The battery tray of a tow vehicle rests on a support at each end, and this is the rear one. Datum: the front face of the rear cross plate, the centreline, and the tray's underside as height 0.

- It joins the cross plate, which is 3.04 mm thick and has two slots, 14.3 wide and 3.34 high, at ±100, just below height 0.
- The tray ends 2.5 mm ahead of the cross plate. Its folded sides hang down at ±172.7 and must stay free.
- M6 screws pass down from the tray 12.5 mm ahead of the cross plate, at ±125, into a weight plate that hangs underneath.
- Allow for the scatter of a welded frame.
- Batteries, tray and weight plate come to 30 kg. Half rests here; take 450 N with floor shocks.
- Indoors; 200 a year.

A flat strip is enough, because the load sits close to the cross plate. At the screws, 450 N acts 12.5 mm out, or 5.6 N m. Over a 300 mm length of 3.04 mm sheet that is 12 MPa at the root.

The ledge is S235, laser cut, tumbled and welded to the cross plate. It is 26 mm deep, so the tray overlaps it by 23.5 mm, and 300 mm long, which leaves almost 23 mm to the tray's folded sides. The two free corners have a 4 mm radius.

Two tabs, 14 mm wide and as long as the cross plate is thick, enter its slots. They set the height and end flush behind.

The screw holes are 8 mm for M6. The extra play takes up the scatter of the welded frame, and the tray and weight plate clamp the ledge between them.

The part in build123d (millimetres):

```python
"""Tray ledge."""

from build123d import *

SHEET = 3.04


def four(x, y, dx, dy):
    return [(x + i * dx / 2, y + j * dy / 2) for i in (-1, 1) for j in (-1, 1)]


def about(at, holes):
    return [(at[0] + x, at[1] + y) for x, y in holes]


BATTERY_BULK_X = 1242
TAIL_BULK_X = 1456
BATTERY_X = (BATTERY_BULK_X + SHEET + TAIL_BULK_X) / 2
LEDGE_W, LEDGE_HALF, LEDGE_TABS = 26, 150, (-100, 100)
TRAY_HOLES = four(0, 0, 186, 250)
LEDGE_HOLE = 8
TRAY_SCREWS = about((BATTERY_X, 0), TRAY_HOLES)
TAB_W = 14


def outline(corners, plane=Plane.XY):
    """A closed outline through corners (u, v) or (u, v, radius)."""
    with BuildSketch(plane) as sketch:
        Polygon(*[c[:2] for c in corners], align=None)
        for u, v, radius in (c for c in corners if len(c) > 2):
            fillet(sketch.vertices().sort_by_distance((u, v))[0], radius)
    return sketch.sketch


def mirrored(half):
    """The corners of one side, then their twins across the centre line."""
    return half + [(c[0], -c[1], *c[2:]) for c in reversed(half)]


UNDER = (Align.CENTER, Align.CENTER, Align.MAX)
DOWN = (0, 0, -1)

# carries the battery tray's rear end
with BuildPart() as ledge:
    extrude(outline(mirrored([(-LEDGE_W, LEDGE_HALF, 4), (0, LEDGE_HALF)])), SHEET, dir=DOWN)
    with Locations(*[(SHEET / 2, y) for y in LEDGE_TABS]):
        Box(SHEET, TAB_W, SHEET, align=UNDER)
    with Locations(*about((-TAIL_BULK_X, 0), TRAY_SCREWS[2:])):
        Hole(LEDGE_HOLE / 2)

result = ledge.part
```
